- Connects a laboratory hose of 6 mm bore to the inlet or outlet of a small vacuum pump.
- Datum: the port's flat face; depths run into the pump; mm.
- Port: mouth of diameter 12.8, smooth seat of diameter 12.1 to 2.7 deep, then a G 1/8 thread (major diameter 9.73, pitch 0.907) to 10 deep.
- O-ring 9.5 × 1.5: slides on over the part's inner end and seals in the smooth seat, squeezed 15 to 25%. It must stay shut in.
- Users screw the part in and out, with up to 400 N mm.
- The hose goes on with up to 35 N and must not slip off by itself.
- Gas: air, water and ethanol vapour, up to 18.5 l/min, from vacuum to 0.5 bar gauge.
- Room temperature 5 to 40 °C; wiped with 70% ethanol.
- 10,000 a year.

PVDF withstands water and ethanol and is tough enough for a thread that users tighten. Injection moulding forms thread, seal land and barb together.

- **Seal:** the shank starts with 2.7 mm of smooth land, 9.73 mm in diameter. The port's seat leaves 1.19 mm for the 1.5 mm cord, a squeeze of about 21%. A 14 mm collar covers the 12.8 mm mouth and shuts the ring in.
- **Lead-in:** the tip tapers at 20° to 8.6 mm, less than the ring's 9.5 mm bore, and its edges are rounded. The ring slides on without a cut.
- **Hose:** one crest of 7.8 mm stretches the 6 mm hose by 30%. The slope up to it is long, and the step behind it is short, so the hose goes on more easily than it comes off.
- **Bore:** at its narrowest, 3.6 mm, 308 cm³/s flow at 30 m/s, a dynamic pressure of about 5 mbar in air. Inside the shank it opens to about 6 mm, which thins the wall under the thread.
- **Grip:** a hexagon, 12 mm across flats.

The part in CadQuery (millimetres):

```python
"""Hose barb. Origin on the face that seats on the port, the hose goes on from +z."""

import math
import cadquery as cq

G18 = 9.73
BARB_HEX, BARB_HEX_L, BARB_CREST_AT, BARB_L, BARB_SHANK = 12, 9, 18, 29.5, 8.5
BARB_NECK, BARB_CREST, BARB_BORE = 6.6, 7.8, 4  # for hose of 6 mm bore
BARB_LEAD, BARB_LEAD_ANGLE, BARB_LEAD_R = 1.5, 20, 0.3  # the O-ring slides on over this cone (ISO 3601-2)

neck, bore, tip = BARB_NECK / 2, BARB_BORE / 2, G18 / 2 - BARB_LEAD * math.tan(math.radians(BARB_LEAD_ANGLE))

shank = (
    cq.Workplane("XZ")
    .polyline([(0, 0), (0, -BARB_SHANK), (tip, -BARB_SHANK), (G18 / 2, BARB_LEAD - BARB_SHANK), (G18 / 2, 0)])
    .close()
    .revolve(360, (0, 0), (0, 1))
    .edges("%CIRCLE and (not >Z)")
    .fillet(BARB_LEAD_R)
)
spigot = (
    cq.Workplane("XZ")
    .polyline([(0, 0), (neck, 0), (neck, BARB_CREST_AT), (BARB_CREST / 2, BARB_CREST_AT + 0.3), (neck, BARB_L - 0.5), (neck - 0.4, BARB_L), (0, BARB_L)])
    .close()
    .revolve(360, (0, 0), (0, 1))
)
passage = (
    cq.Workplane("XZ")
    .polyline([(0, -BARB_SHANK), (3.1, -BARB_SHANK), (2.9, BARB_HEX_L - 3), (bore - 0.2, BARB_HEX_L - 2), (bore, BARB_L), (0, BARB_L)])
    .close()
    .revolve(360, (0, 0), (0, 1))
)

barb = (
    cq.Workplane("XY")
    .polygon(6, BARB_HEX / math.cos(math.pi / 6))
    .extrude(BARB_HEX_L)
    .union(cq.Workplane("XY").circle(7).extrude(1.5))  # collar that shuts the O-ring in
    .union(shank)
    .union(spigot)
    .cut(passage)
)

result = barb
```
